- Holds the lid of a small quadcopter's body 25 mm above its base plate, at one of four corners.
- Below, an M2 screw comes up through the base and reaches 3 mm into the part. Above, another comes down through the lid and reaches 3.5 mm in.
- Two camera side plates stand between the same base and lid. They are 25.08 mm tall and must be pinched when the lid is screwed down, so all four posts need the same length.
- A propeller's tips pass 3.7 mm from the axis of a rear post.
- On the two rear posts a soft antenna holder slides down over the part; its sleeves have a 3.3 mm bore and must grip.
- Worst load: 100 N straight down one post in an upside-down landing.
- Mass counts; the whole craft weighs 141 g.
- 8,000 a year.

The length is the function here: 25 mm, with the end faces held to 0.02 mm, because the camera plates are pinched by only 0.08 mm.

The part is turned from 6061-T6 aluminium bar and anodised. At 3.5 mm across it leaves 2 mm between a rear post and the blade tips, and 0.75 mm of wall around an M2 thread. It also stretches the holder's sleeves by 0.2 mm, which gives them their grip. The end faces, inside their chamfers, are the smallest section: 100 N over 4.9 mm² is 20 MPa, far below what the alloy bears.

Both ends are alike, so it cannot be fitted upside down. Each is drilled 6 mm deep and threaded for 4.5 mm, which takes the longer screw with 1 mm to spare and gives the tap room to run out. The middle stays solid. Small chamfers of 0.15 mm take the burr off the ends and leave the bearing faces wide.

The part in build123d (millimetres):

```python
"""Standoff."""

from build123d import *

UP = (Align.CENTER, Align.CENTER, Align.MIN)
M2 = 2
M2_CORE = 1.6
STANDOFF_D, STANDOFF_L = 3.5, 25
STANDOFF_THREAD, STANDOFF_DRILL = 4.5, 6
BREAK = 0.3

with BuildPart() as post:
    Cylinder(STANDOFF_D / 2, STANDOFF_L, align=UP)
    chamfer(post.edges().filter_by(GeomType.CIRCLE), BREAK / 2)
    for end in (Plane.XY.offset(STANDOFF_L), Plane.YX):
        with Locations(end):
            Hole(M2 / 2, STANDOFF_THREAD)
            Hole(M2_CORE / 2, STANDOFF_DRILL)

result = post.part
```
